A robot cat's eye is a tinted, clear dome that needs a pupil and a way to stay on its mount. One part should do both. z runs along the gaze from the eye's centre.

Requirements:
- The dome has a radius of 10 mm. Inside, a web from z 4.4 to z 6.0 has a 4.7 mm hole. A recess in front of the web will be cut to suit the pupil.
- Behind the web, the mount's face lies at z 4.4. A 2.2 x 5 mm tapping screw comes through it from behind, with its head seated at z 3.0. The mount is round; the eyelids' shaft, in a groove across the dome's back, keeps the dome from turning on it.
- An eyelid sweeps past at a radius of 10.3 mm.
- From the front the pupil is a deep black upright oval, 9 x 12 mm, and must stay upright.
- No screw may show, and a fingernail must find no edge to lift.
- 60,000 a year.

The pupil doubles as the head of a clamp. Black ABS gives the colour right through and takes a tapping screw, and the piece moulds in a simple tool.

The oval head starts at z 6.0, on the web, and its front is cut to the dome's own 10 mm radius. It therefore lies flush, clear of the eyelid and of fingernails. Because the head is oval and sits in a matching recess, it can't turn in the dome, and the eyelids' shaft keeps the dome upright.

A round shank of 4.6 mm passes through the web and stops at z 4.5. That is 0.1 mm short of the mount, so the screw squeezes the dome's web and doesn't bottom on the shank.

The 1.7 mm screw hole is blind. It runs to z 9.1 and leaves 0.9 mm of black in front. The screw reaches z 8.0, with room to spare at its tip. Of the 3.5 mm inside the stem, the point takes up about 1.8 mm, which leaves about 1.7 mm of full thread. That is short, but it shears over π x 2.2 x 1.7 = 11.7 mm², and at 20 MPa for ABS it holds some 230 N, far more than a fingernail can pull on a flush oval.

The part in build123d (millimetres):

```python
"""Eye stem. Clamps the iris to the eye frame; its head is the pupil."""

from build123d import *

DRAFT = 1
SMALL_BOSS = 4.6
SMALL_PILOT = 1.7
EYE_R = 10
PUPIL_W = 9
PUPIL_H = 12
PEDESTAL_H = 4.4
CUT, KEEP = Mode.SUBTRACT, Mode.INTERSECT


def rod(d, z0, z1, at=(0, 0)):
    return Solid.make_cylinder(d / 2, abs(z1 - z0), Plane((*at, min(z0, z1))))


def slab(outline, root, tip, draft=DRAFT):
    """A drafted extrusion of a face in the plane z = 0, which has its full size at the root."""
    face = outline if outline.normal_at().Z > 0 else -outline
    solid = Solid.extrude_taper(face, (0, 0, abs(tip - root)), draft) if draft else Solid.extrude(face, (0, 0, abs(tip - root)))
    return Pos(0, 0, root) * (solid if tip > root else solid.mirror(Plane.XY))


PUPIL_SEAT = PEDESTAL_H + 1.6


def pupil(play=0):
    """An upright oval."""
    return slab(Face(Wire(Edge.make_ellipse((PUPIL_W + play) / 2, (PUPIL_H + play) / 2))), PUPIL_SEAT, EYE_R, 0)


with BuildPart() as stem:
    add([pupil(), rod(SMALL_BOSS, PEDESTAL_H + 0.1, PUPIL_SEAT)])
    Sphere(EYE_R, rotation=(0, 90, 0), mode=KEEP)
    add(rod(SMALL_PILOT, 0, EYE_R - 0.9), mode=CUT)

result = stem.part
```
